This nut turns the rotation of a steel Tr16x4 screw into the stroke of an actuator's rod. It carries 2,000 N at 163 rpm and 10% duty, and 3,000 N in a jam, in lithium grease.

Datum: the rod's rear end face; distances run to the rear.

- The rod is 30 mm across, with an M26x1.5 thread inside, 32 mm deep.
- From 0 to 12 mm sits an acetal slider with a 28.15 mm bore, held lengthwise between rod and nut.
- The slider's two opposite fins run on to 20 mm. They are 4 mm wide, start at 14.3 mm radius with edges rounded by 0.4 mm, and keep the nut from turning against 5.6 N m.
- A split guide ring, 29 x 32 x 9.6 mm, runs in rails bored to 32.1 mm. It should sit as far back as it can.
- Retracted, the housing's stop stands at 56 mm. It is a ring with a 27 mm hole, and 2 mm must stay free. The rails then end at 16.4 mm, and the nut's tail lies in a well of the housing, at least 33 mm wide. The screw's thread ends at 51 mm.

Quantity: 3,000 a year.

Sliding under load on a steel screw, in grease, calls for phosphor bronze. The nut is a turned part 74 mm long, with two milled notches.

Only the last 22 mm carries the Tr16x4 thread. Its 5.5 turns give a flank pressure of 2,000 / (π x 14 x 2 x 5.5) = 4.1 MPa. Retracted, the last 3 mm stand clear of the screw's thread, and the other 4.75 turns bear 4.8 MPa. The front 52 mm is opened to 17 mm, so there is less deep thread to cut and less rubbing.

From the front come the M26x1.5 stub with its relief, the slider's 28 mm seat, and a body of 31.5 mm whose shoulder traps the slider. Two notches in that shoulder, 4.15 mm wide and 10.5 mm long, take the fins' tails. Their flat flanks meet from 14.7 to 15.61 mm radius, over 8 mm. At 5.6 N m each presses with 185 N on about 7.3 mm², or 25 MPa on average; acetal yields at about 65 MPa.

The guide ring's groove lies behind them, with only a 2.2 mm land after it. That puts the ring almost at the tail and gives the rod the longest guided span. The tail ends at 54 mm and leaves the 2 mm.

The model, in CadQuery:

```python
"""Drive nut. z = 0 is the stub's front end, 20 mm in front of the rod's rear end face; z runs to the rear."""

import math
import cadquery as cq

LEAD_IN = 0.5
RELIEF_DEPTH, RELIEF_W = 1.15, 3
ROD_THREAD = 26
SCREW_D = 16
NUT_STUB, NUT_SEAT, NUT_D, NUT_TAIL, NUT_CLEAR, NUT_THREAD_L = 20, 28, 31.5, 42, 17, 22
GUIDE_RING = (29, 32, 9.6)
RING_PLAY = 0.2
RING_LAND = 2.2
SLIDER_L = 12
NOTCH_W = 4.15
NOTCH_L = 10.5


def slope(length, angle):
    return length * math.tan(math.radians(angle))


NUT_STEPS = [(ROD_THREAD, NUT_STUB - RELIEF_W, 1, 0), (ROD_THREAD - 2 * RELIEF_DEPTH, RELIEF_W, 0, 0), (NUT_SEAT, SLIDER_L, 0.3, 0),
             (NUT_D, NUT_TAIL - GUIDE_RING[2] - RING_PLAY - RING_LAND, 0.3, 0), (GUIDE_RING[0], GUIDE_RING[2] + RING_PLAY, 0, 0),
             (NUT_D, RING_LAND, 0, LEAD_IN)]
NUT_L = NUT_STUB + SLIDER_L + NUT_TAIL
NUT_CLEAR_L = NUT_L - NUT_THREAD_L


def contour(steps):
    """The corners (radius, z) of a stepped, chamfered round piece."""
    points, z = [], 0
    for d, length, front, rear in steps:
        r = d / 2
        points += [(r - front, z), (r, z + front)] if front else [(r, z)]
        z += length
        points += [(r, z - rear), (r - rear, z)] if rear else [(r, z)]
    return points


r, clear, mouth = SCREW_D / 2, NUT_CLEAR / 2, 0.3
bore = [(r + mouth, NUT_L), (r, NUT_L - mouth),  # Tr16x4
        (r, NUT_CLEAR_L + slope(clear - r, 31)), (clear, NUT_CLEAR_L),
        (clear, mouth), (clear + mouth, 0)]

body = (
    cq.Workplane("XZ")
    .polyline(contour(NUT_STEPS) + bore)
    .close()
    .revolve(360, (0, 0, 0), (0, 1, 0))
)

# notches for the tails of the slider's fins
notch = (
    cq.Workplane("YZ")
    .workplane(offset=NUT_SEAT / 2)
    .center(0, NUT_STUB + SLIDER_L)
    .slot2D(2 * NOTCH_L, NOTCH_W, 90)
    .extrude(NUT_D - NUT_SEAT)
)

result = body.cut(notch).cut(notch.rotate((0, 0, 0), (0, 0, 1), 180))
```
